Rain must be kept out of the seam between a small aircraft's nose pod and its fuselage, where a metal frame stands through the joint and holds the two faces 1.7 mm apart. Seen from ahead and measured from the fuselage axis, the pod's rear face is an ellipse of 42.4 mm half width and 44 mm half height, centred 3 mm up and cut off flat at 16.5 mm; the frame is 64 mm wide, its underside lies 14.5 mm below the axis, and the fuselage skin is open above it. An antenna 11 mm wide and 11 mm high also crosses the joint, centred 29 mm below the axis, and 100 aircraft are built a year.

The frame fixes the gap, so the seal only has to fill it and never carries the joint's load. I chose EPDM, which stands weather. Solid rubber, 2 mm thick and squeezed by 0.3 mm, or 15 %, fails here: so broad a sheet can't bulge freely and needs 2 MPa or more, which is 2.7 kN on the 1330 mm² below the frame and bends the pod's plastic wall. So the sheet is soft closed-cell EPDM sponge, 3 mm thick. That is squeezed by 1.3 mm, or 43 %, at about 0.1 MPa, and its 1900 mm² push back with no more than some 190 N. A moulded lip seal would need a tool for a hundred pieces; a flat sheet is laser-cut without one.

The outline follows the pod's ellipse and stops at the 16.5 mm flat. The cut-out for the frame is 64.4 mm wide and reaches 14.7 mm below the axis, which leaves 0.2 mm at the sides and underneath. It runs out at the top, since there is no skin to seal against there, so the gasket is a broad U. Alone, it would leave the seam open to rain along the frame's top, where pod and frame meet bare over 64 mm, and in the 0.2 mm slits beside the frame. So once the pod is screwed on, and with the wings folded back, a 3 mm bead of neutral-cure silicone closes that corner from one arm of the U to the other. Over the middle 27 mm the frame's round boss stands less than 3 mm behind the pod's face, at the nearest 0.1 mm. There the bead lies on the pod's top edge, against the boss, and no more than 3 mm high, since a wing's hub turns 4.1 mm above the pod. Silicone holds poorly on EPDM, so each end is smoothed over the top of the arm onto pod and skin. The bead is cut when the pod comes off, and laid anew afterwards. A 12 mm square window leaves the antenna 0.5 mm all round. The model below is the sheet before it is squeezed, without the bead.

The part in build123d (millimetres):

```python
"""Pod gasket, lying flat: x runs across the aircraft and y up from the fuselage axis."""

from build123d import *

SHOULDER_Y = 121
POD_END = 141
POD_TAPER = [(SHOULDER_Y, 47.9, 47.9, 0), (130, 46.9, 47.2, 0.6), (POD_END, 42.4, 44, 3)]  # distance aft of the nose tip, half width, half height, height of the centre
GASKET_T = 3  # soft closed-cell EPDM sponge, squeezed to 1.7 in the joint
ANTENNA_D = 11
ANTENNA_L = 11
ANTENNA_Z = -29
ANTENNA_ROOM = 0.5
HALF_H = 16.5
WALL = 2
FRAME_BELLY = HALF_H - WALL
FRAME_W = 64


def gasket_outline():
    """A broad U; a bead of silicone closes the seam across its open top once the pod is on."""
    with BuildSketch() as sketch:
        with Locations((0, POD_TAPER[-1][3])):
            Ellipse(*POD_TAPER[-1][1:3])
        split(bisect_by=Plane.XZ.offset(-HALF_H), keep=Keep.TOP)
        with Locations((0, HALF_H - FRAME_BELLY)):
            Rectangle(FRAME_W + 0.4, 2 * HALF_H + 0.4, mode=Mode.SUBTRACT)
        with Locations((0, ANTENNA_Z)):
            Rectangle(ANTENNA_D + 2 * ANTENNA_ROOM, ANTENNA_L + 2 * ANTENNA_ROOM, mode=Mode.SUBTRACT)
    return sketch.sketch


with BuildPart() as part:
    extrude(gasket_outline(), GASKET_T)

result = part.part
```
